We need the insulating core of a small trip actuator: it carries the coil, guides a steel plunger and seats the spring that throws it. Measured along the axis from the face of a 15 mm pole disc, an 8 mm pole stem rises 4.5 mm, the plunger's 8 mm stem starts there and moves out by 6 mm, and the spring, 11 mm outside and 9 mm inside, stands at 18 mm and presses toward the disc with 24 N. The coil comes ready wound, 10.55 mm in the bore, 19 mm outside and 16.8 mm long, with a 0.4 mm chamfer round one end of the bore; a steel frame passes 11.1 mm from the axis, the breaker's inside is warm and must not feed a fire, and 2,000 pieces a year are required.

A tube with one flange does all three jobs. The coil slips on from the plain end, and the flange, 20 mm across and 1.2 mm thick, holds it and gives the spring its seat. A second flange would keep a finished coil off, and the pole disc already closes that end.

The spring's 24 N goes down the tube to the disc. Over a wall of 1 mm that is 24 / 29 mm², less than 1 MPa.

The bore is 8.1 mm at the pole and widens by 0.6° toward the flange. The outside widens the same way, from 10.1 mm to 10.5 mm, so the wall stays even and a two-part mould opens along the axis without slides. The plunger's foot stays in the bore through its whole stroke. A 0.4 mm round strengthens the flange's root; the coil goes on with its chamfered end first, to clear it.

PBT with 30% glass stays stiff in the warm case, and its V0 grade puts itself out.

CAD program (CadQuery, mm):

```python
"""Main coil former."""

import math
import cadquery as cq

DRAFT = 0.6
RUN = 0.1
ACTUATOR_W = 20
STEM_D = 8
COIL_L = 18
FORMER_D = 10.5
FORMER_FLANGE = 1.2
FLANGE_R = 0.4


def drafted(d, length, draft):
    return d / 2 - length * math.tan(math.radians(draft))


flange_z = COIL_L - FORMER_FLANGE
bore_d = STEM_D + RUN

result = (
    cq.Workplane("XZ")
    .polyline([
        (bore_d / 2, 0),
        (drafted(FORMER_D, COIL_L, DRAFT), 0),
        (drafted(FORMER_D, FORMER_FLANGE, DRAFT), flange_z),
        (drafted(ACTUATOR_W, FORMER_FLANGE, 3), flange_z),
        (ACTUATOR_W / 2, COIL_L),
        (drafted(bore_d, COIL_L, -DRAFT), COIL_L),
    ])
    .close()
    .revolve(360, (0, 0, 0), (0, 1, 0))
    # the corner between former and flange
    .edges("%CIRCLE")
    .edges(cq.selectors.RadiusNthSelector(3))
    .fillet(FLANGE_R)
)
```
